- The upper rim of a grapple's drum. The removable head, from which the whole grapple hangs, bolts down on it.
- From the drum axis: the drum's wall ends under the ring, radius 367 to 375 mm.
- The head plate has radius 460 and twelve M20 bolts at radius 420, 16.5° either side of six stations 60° apart.
- At each station two 25 mm ears meet the underside, 17 to 42 mm either side of the middle.
- Pipework reaching radius 364.4, at the corners of its brackets, is lowered through the ring at assembly.
- Hanging load at proof test: 42.9 kN, shared by the bolts. Each pair of ears also pushes inward with up to 41 kN.
- Yearly need: 12. Damp and dirty surroundings.

Pipework of radius 364.4 has to pass, and the drum's bore is 367, which leaves 2.6 mm all round. I cut the ring's bore to 367 too: it sits flush with the wall and narrows nothing. Outside it matches the head plate at 460.

It is laser cut from 20 mm S355 and welded to wall and ears. The twelve holes are tapped M20 after welding, so the bolts hold the head without nuts.

At proof load each bolt pulls 42.9 / 12 = 3.6 kN, 45 mm outside the wall. Spread over a twelfth of the rim, that bends the plate at about 12 MPa.

The ears ask more. With 41 kN inward at each station, the 93 × 20 mm section sees about 19 MPa of compression and 52 MPa of bending. The bolt holes lie 16.5° away from the stations, clear of that peak.

The model, in CadQuery:

```python
"""Head ring."""

import math
import cadquery as cq


def polar(r, angle, centre=(0, 0)):
    return (centre[0] + r * math.cos(math.radians(angle)), centre[1] + r * math.sin(math.radians(angle)))


TINES = 6
PITCH = 360 / TINES
SIDES = (1, -1)
DRUM_R = 375
DRUM_T = 8
RING_T = 20
FLANGE_R = 460
HEAD_BOLT_R, HEAD_BOLT_ANGLE = 420, 16.5
HEAD_BOLTS = [polar(HEAD_BOLT_R, k * PITCH + s * HEAD_BOLT_ANGLE) for k in range(TINES) for s in SIDES]


result = (
    cq.Workplane("XY")
    .circle(FLANGE_R)
    .circle(DRUM_R - DRUM_T)
    .pushPoints(HEAD_BOLTS)
    .circle(20 / 2)
    .extrude(RING_T)
)
```
